An electric leg pushes a rod, ground to 109.88 mm in diameter and then chromed to 109.92 mm, out of a barrel. This part guides the rod where it leaves.

It sits in an aluminium head with a bore of 125.0 mm, 70 mm deep, on a shoulder whose opening is 114 mm. A rod wiper sits directly above it. The rod slides up to 0.96 m/s, but no faster than 0.3 m/s in the last 100 mm of stroke, and can also turn a few degrees. Near full extension the side load reaches about 10 kN; elsewhere it is much less. The rod is greased and the wiper keeps out dust. The guide must not shift in its seat. The leg reverses all day. Twelve a year.

Ten kilonewtons on 110 × 68 mm of bearing length is 1.3 MPa, and at 0.3 m/s that is easy work for greased bronze. Phosphor bronze also runs well on hard chrome and tolerates the rod's small turns.

I use the seat's full 70 mm. The outside is turned to 125.1 mm, so the bush is pressed in with 0.1 mm of interference and needs no screw or pin. Pressing closes the bore by about 0.08 mm. I therefore turn it to 110.1 mm, and it ends at about 110.02 mm, with 0.10 mm of clearance on the rod.

The wall is 7.5 mm, so cast hollow bar is the right stock and little metal is wasted. Chamfers of 1 mm outside let it start straight in the head. The same chamfers inside let the rod enter without scraping.

CAD program (CadQuery, mm):

```python
"""Guide bush, drawn at its place on the leg's axis.

z runs toward the rod's outer end, from the middle of the leg's lower joint; the head's shoulder is at z = 2410.
"""

import cadquery as cq

BARREL_END_T = 2400
HEAD_END_T = 2490
ROD_D = 110
BUSH_D = 125
BUSH_L = 70
WIPER_L = 10

HEAD_LIP = HEAD_END_T - BARREL_END_T - BUSH_L - WIPER_L

result = (
    cq.Workplane("XY", origin=(0, 0, BARREL_END_T + HEAD_LIP))
    .circle((BUSH_D + 0.1) / 2)
    .circle((ROD_D + 0.1) / 2)  # pressing in closes its bore by 0.08
    .extrude(BUSH_L)
    .edges("%CIRCLE")
    .chamfer(1)
)
```
